Two folding blades swing on this hub, which turns at up to 6,100 rpm on a drone motor. Datum: the centre of its underside, y toward the blades.
- Motor: a flat face with four M3 tapped holes on a 20 mm circle. A 10.9 mm shaft head stands up 2.1 mm in the middle.
- Blades: roots 19 mm across and 12 mm thick, on 6 mm pins at y = ±24 mm. A 0.5 mm washer lies above and below each root, with 0.1 mm of play in all.
- A rubber ring, 6 mm bore and 2 mm thick, sits under each lower washer and must be squeezed by a quarter.
- A strap above holds the pins' upper ends. Two M3 screws fix it at y = ±11.2 mm, and it must not pinch the blades.
- Each blade pulls outward with 2 kN. Lift is 117 N, torque 3.2 N m.
- 800 a year.

With the pins held at both ends, hub and strap each take about 1 kN of a blade's pull. The hub is milled in one piece from 6061-T6, tumbled and anodised.

Its base is a 28 mm disc, 5.5 mm thick, with four 3.4 mm holes and an 11 mm bore that centres on the shaft head. Arms 15 mm wide run out to the pins and rise to 7.5 mm under the blades. The pin bores are 5.97 mm, for a press fit.

Two posts, 20.6 mm high, carry the strap. Root, washers and play need 13.1 mm above the arms, so the strap's screws tighten on the posts and leave the blades free. The posts are 5.8 mm thick, which leaves 0.4 mm to the roots.

Each rubber ring lies in an 11 mm pocket, 1.4 mm deep. With the play above it, the ring has 1.5 mm of height, which squeezes it by a quarter.

The model, in CadQuery:

```python
"""Propeller hub."""

import math
import cadquery as cq

M3_CLEAR = 3.4
SHAFT_HEAD = 11
HUB_D = 28
HUB_W = 15
HUB_BASE = 5.5
HUB_SEAT = 7.5
HUB_PCD = 20
POST_Y = 11.2
POST_D = 5.8
BLADE_Y = 24
PIN_D = 6
ROOT_T = 12
WASHER_T = 0.5
ROOT_PLAY = 0.1
FRICTION_GAP = 1.5
FRICTION_BORE = 11
PIN_SEAT = PIN_D - 0.03
WASHER_Z = HUB_SEAT + ROOT_PLAY
RING_SEAT = WASHER_Z - FRICTION_GAP
POST_H = WASHER_Z + 2 * WASHER_T + ROOT_T       # the strap seats on the posts, so its screws don't pinch the blades


def polar(r, degrees):
    return r * math.cos(math.radians(degrees)), r * math.sin(math.radians(degrees))


def on_circle(edge, r):
    c = edge.Center()
    return abs(math.hypot(c.x, c.y) - r) < 0.01 and abs(c.y) > 0.01


HUB_SCREWS = [polar(HUB_PCD / 2, 45 + 90 * i) for i in range(4)]
BLADE_PINS = [(0, -BLADE_Y), (0, BLADE_Y)]
POSTS = [(0, -POST_Y), (0, POST_Y)]

hub = (
    cq.Workplane("XY")
    .slot2D(2 * BLADE_Y + HUB_W, HUB_W, 90)
    .extrude(HUB_BASE)
    .union(cq.Workplane("XY").circle(HUB_D / 2).extrude(HUB_BASE))
    .edges("|Z")
    .filter(lambda e: on_circle(e, HUB_D / 2))
    .fillet(7)
)

# seats of the blades
seat = (
    cq.Workplane("XY")
    .moveTo(HUB_W / 2, POST_Y)
    .lineTo(HUB_W / 2, BLADE_Y)
    .threePointArc((0, BLADE_Y + HUB_W / 2), (-HUB_W / 2, BLADE_Y))
    .lineTo(-HUB_W / 2, POST_Y)
    .lineTo(-POST_D / 2, POST_Y)
    .threePointArc((0, POST_Y - POST_D / 2), (POST_D / 2, POST_Y))
    .close()
    .extrude(HUB_SEAT)
    .edges("|Z")
    .filter(lambda e: abs(abs(e.Center().x) - POST_D / 2) < 0.2)
    .fillet(2.5)
)
hub = hub.union(seat).union(seat.rotate((0, 0, 0), (0, 0, 1), 180))

hub = hub.union(cq.Workplane("XY").pushPoints(POSTS).circle(POST_D / 2).extrude(POST_H))
hub = hub.cut(cq.Workplane("XY", origin=(0, 0, POST_H)).pushPoints(POSTS).circle(1.5).extrude(-9.5))
hub = hub.cut(
    cq.Workplane("XY", origin=(0, 0, RING_SEAT))
    .pushPoints(BLADE_PINS)
    .circle(FRICTION_BORE / 2)
    .extrude(FRICTION_GAP)
)
for places, d in (([(0, 0)], SHAFT_HEAD), (HUB_SCREWS, M3_CLEAR), (BLADE_PINS, PIN_SEAT)):
    hub = hub.cut(cq.Workplane("XY").pushPoints(places).circle(d / 2).extrude(POST_H, both=True))

result = hub
```
